The shoulder of a robot arm joins its vertical base axis to its level lifting axis. The axes cross at the datum.

- Lower drive: flange face 158 mm below the datum, body 198 mm in diameter, 16 M8 screws on a 216 mm circle.
- Side drive: face 158 mm to the side, body 214 mm, 16 M8 on 230 mm.
- These screws reach 12 mm into the housing.
- Each drive has a motor 100 mm square, centred 67.5 mm off its axis, on opposite sides of the plane of the axes. It starts 73 mm short of the other axis and ends 87 mm past it. Motor corners lie up to 144 mm from the datum. Each motor stands on its gear case's plate, 11 mm thick with the same corners, which reach 124.6 mm from the drive's axis and 150 mm from the datum.
- Both turning seams are 266 mm across. Each needs a seat for a stretched-on seal, 254 mm in diameter and 7 mm wide.
- Behind each seal a blue ring, 2 mm thick, is glued flush into a seat 16 mm wide. A 3 mm pin in the ring's gap marks the axis's zero.
- Both motors must be reachable under one removable cover.
- Peak torque: 2,236 N m below, 3,419 N m at the side.
- Hosed down, IP67. 800 a year.

Two drives at right angles inside a closed, curved shell call for a cored casting. At 800 a year that means sand, in A356, with the two necks and the cover's rim milled.

The motor corners, 144 mm from the datum, fit a bowl of about 156 mm in outside radius with a 7 mm wall, which leaves about 4 mm. The gear cases' plates reach into the necks, whose cored rooms of 126 mm in radius clear them by only 1.4 mm. A sand core can shift by that much. The milling is set out from the necks' cast outside, so that the blue rings lie flush, and each room is gauged from its milled bore for a radius of 125 mm before the drives go in. Where it is tight it is ground out: there the shift has left the wall thicker than 7 mm. Each neck ends in a ledge 24 mm thick. Its M8 threads are 15 mm deep and stay blind. By friction alone, 16 screws at 20 kN on the 230 mm circle hold 16 × 20,000 × 0.15 × 0.115 = 5,520 N m, over the 3,419 peak. A dowel only sets each drive's angle.

The cover's face is tilted 45°, away from both necks, so one opening of 262 mm reaches both motors. An O-ring groove runs near its edge, and each of the eight M6 holes has a counterbore for a ring of its own, because the screws lie inside the groove. Blends of 18 mm join necks and bowl.

The part in CadQuery (millimetres):

```python
"""Shoulder housing."""

import math
import cadquery as cq


WALL = 7
LEAD = 0.6  # lead-in chamfers
RING_WIDTH = 16
RING_THICK = 2
BOND = 0.05
ZERO_PIN = (3, 6)  # stands in each ring's gap
SEAL_DEPTH, SEAL_WIDTH = 6, 7
GROOVE_WIDTH = 2.8
GROOVE_DEPTH = 1.55
RING_WELL = (10.2, 1.15)
COARSE = {6: 1, 8: 1.25}  # ISO 261
DRILL_POINT, JIG_POINT = math.tan(math.radians(20)), 0.6  # of the radius: carbide drills, and those of the drill press
DOWEL = 5
DOWEL_LENGTH = 12
DOWEL_OUT = 4
DOWEL_TIGHT = 0.02
LARGE = dict(flange_bolts=(216, 16, 8, 30), body=198, ledge=24)  # bolts: circle, count, thread, length
HEAVY = dict(flange_bolts=(230, 16, 8, 30), body=214, ledge=24)  # the side drive lifts the whole arm: the next size of reducer
SHOULDER = dict(down=(133, 158, LARGE, 270), side=(133, 158, HEAVY, 270), centre=(29, 29), tilt=45, rim=150, blend=18, screws=8, first=180, screw=6, wall=WALL,
                bowl=[(95, 0, 77), (50, 0, 127), (0, 0, 150), (-41, 0, 156), (-90, 0, 148), (-135, 0, 124), (-175, 0, 80)])
COVER_SCREW_INSET, COVER_GROOVE_INSET, RIM_LAND, RIM_DEPTH = 12, 4.5, 19, 17  # from the rim's edge


def circle_of(bolts, first=0):
    angles = [math.radians(first + k * 360 / bolts[1]) for k in range(bolts[1])]
    return [(bolts[0] / 2 * math.cos(a), bolts[0] / 2 * math.sin(a)) for a in angles]


def turned(*outline):
    """A body of revolution about Z from (radius, z) corners."""
    return cq.Workplane("XZ").polyline(outline).close().revolve(360, (0, 0, 0), (0, 1, 0)).val()


def disc(r, low, high):
    return cq.Solid.makeCylinder(r, high - low, cq.Vector(0, 0, low))


def lofted(rows):
    """A smooth body along Z through circles (z, x of the centre, radius)."""
    return cq.Solid.makeLoft([cq.Wire.makeCircle(r, cq.Vector(x, 0, z), cq.Vector(0, 0, 1)) for z, x, r in rows])


def inside(rows, wall):
    """The rows of the room within a lofted wall."""
    pairs = [(rows[max(k - 1, 0)], rows[min(k + 1, len(rows) - 1)]) for k in range(len(rows))]
    return [(z, x, r - wall * math.hypot(1, (b[2] - a[2]) / (b[0] - a[0]))) for (z, x, r), (a, b) in zip(rows, pairs)]


def creases(body):
    """The edges at which two curved faces meet at an angle."""
    curved = [(face, face.Edges()) for face in body.faces().vals() if face.geomType() != "PLANE"]
    found = []
    for edge in body.edges().vals():
        middle = edge.positionAt(0.5)
        normals = [face.normalAt(middle) for face, edges in curved if any(edge.isSame(e) for e in edges)]
        if len(normals) == 2 and math.degrees(normals[0].getAngle(normals[1])) > 3:
            found.append(edge)
    return found


def hole(d, depth, cone=DRILL_POINT):
    """A reamed blind hole, down from z = 0."""
    return turned((0, 0), (d / 2, 0), (d / 2, -depth), (0, -depth - d / 2 * cone))


def tapped(d, depth, sink=None):
    """A tapped blind hole, down from z = 0, with a counterbore (diameter, depth) if wanted."""
    r, pitch = d / 2, COARSE[d]
    core, end = r - pitch / 2, -depth - 3 * pitch  # the tap drill goes three pitches deeper
    mouth = [(sink[0] / 2, 0), (sink[0] / 2, -sink[1]), (r, -sink[1])] if sink else [(r, 0)]
    return turned((0, 0), *mouth, (r, -depth), (core, -depth), (core, end), (0, end - core * DRILL_POINT))


def drill(body, tool, at, points):
    """Cuts a pattern of like holes, drilled down from the plane z = 0 of at."""
    return body.cut(cq.Workplane().newObject([tool.moved(at * cq.Location((x, y, 0))) for x, y in points]))


h = SHOULDER
down_seat = cq.Location(cq.Plane((0, 0, -h["down"][1]), (1, 0, 0), (0, 0, -1)))
side_seat = cq.Location(cq.Plane((-h["side"][1], 0, 0), (0, 0, 1), (-1, 0, 0)))
cover_seat = cq.Location((h["centre"][0], 0, h["centre"][1])) * cq.Location((0, 0, 0), (0, 1, 0), h["tilt"])
necks = [(down_seat, *h["down"]), (side_seat, *h["side"])]


def above(z):
    """All that lies over a plane parallel to the cover's seat."""
    return cq.Workplane("XY").box(600, 600, 300, centered=(True, True, False)).val().moved(cover_seat * cq.Location((0, 0, z)))


def housing_skin():
    """Two necks blended into a bowl, all still longer than their machined faces."""
    skin = cq.Workplane(obj=lofted(h["bowl"]).moved(cover_seat))
    for seat, r, length, _, _ in necks:
        skin = skin.union(disc(r, -length, 30).moved(seat))
    return skin.newObject(creases(skin)).fillet(h["blend"])


def housing_room():
    """The inside, with a ledge for each drive and a rim for the cover"""
    room = cq.Workplane(obj=lofted(inside(h["bowl"], h["wall"])).moved(cover_seat))
    for (seat, r, length, drive, _), extra in zip(necks, (0, 0.3)):
        neck = cq.Workplane(obj=disc(r - h["wall"] + extra, 2 - length, 0.1 - drive["ledge"])).faces(">Z").edges().fillet(3.5)
        room = room.union(neck.val().moved(seat))
    room = room.cut(above(-RIM_DEPTH))
    for seat, r, _, drive, _ in necks:
        room = room.cut(disc(r + 30, -drive["ledge"], 60).moved(seat))
    for seat, _, _, drive, _ in necks:
        room = room.union(disc(drive["body"] / 2, -drive["ledge"] - 1, 1).moved(seat))
    return room.union(disc(h["rim"] - RIM_LAND, -RIM_DEPTH - 1, 1).moved(cover_seat))


part = housing_skin().cut(above(0)).cut(housing_room())

for seat, r, length, drive, zero in necks:
    bore, bolts = drive["body"] / 2, drive["flange_bolts"]
    band = r - RING_THICK - BOND
    face = turned(
        (0, -2), (bore - 2 + LEAD, -2), (bore + LEAD, 0),
        (r - SEAL_DEPTH, 0), (r - SEAL_DEPTH, -SEAL_WIDTH),
        (band, -SEAL_WIDTH), (band, -SEAL_WIDTH - RING_WIDTH),
        (r + 14, -SEAL_WIDTH - RING_WIDTH), (r + 14, 40), (0, 40),
    )
    part = part.cut(face.moved(seat))
    part = drill(part, tapped(bolts[2], bolts[2] + 7), seat, circle_of(bolts, 180 / bolts[1]))
    part = drill(part, hole(DOWEL - DOWEL_TIGHT, DOWEL_LENGTH - DOWEL_OUT), seat, [(bolts[0] / 2, 0)])
    pin = (
        seat
        * cq.Location((0, 0, 0), (0, 0, 1), zero)
        * cq.Location((r - RING_THICK, 0, -SEAL_WIDTH - RING_WIDTH / 2))
        * cq.Location((0, 0, 0), (0, 1, 0), 90)
    )
    part = drill(part, hole(ZERO_PIN[0] - DOWEL_TIGHT, ZERO_PIN[1] - RING_THICK, JIG_POINT), pin, [(0, 0)])

groove_r = h["rim"] - COVER_GROOVE_INSET
groove = (
    cq.Workplane("XY")
    .workplane(offset=-GROOVE_DEPTH)
    .circle(groove_r + GROOVE_WIDTH / 2)
    .circle(groove_r - GROOVE_WIDTH / 2)
    .extrude(GROOVE_DEPTH + 1)
)
part = part.cut(groove.val().moved(cover_seat))
cover_screws = circle_of((2 * (h["rim"] - COVER_SCREW_INSET), h["screws"]), h["first"])
part = drill(part, tapped(h["screw"], h["screw"] + 6, sink=RING_WELL), cover_seat, cover_screws)

result = part
```
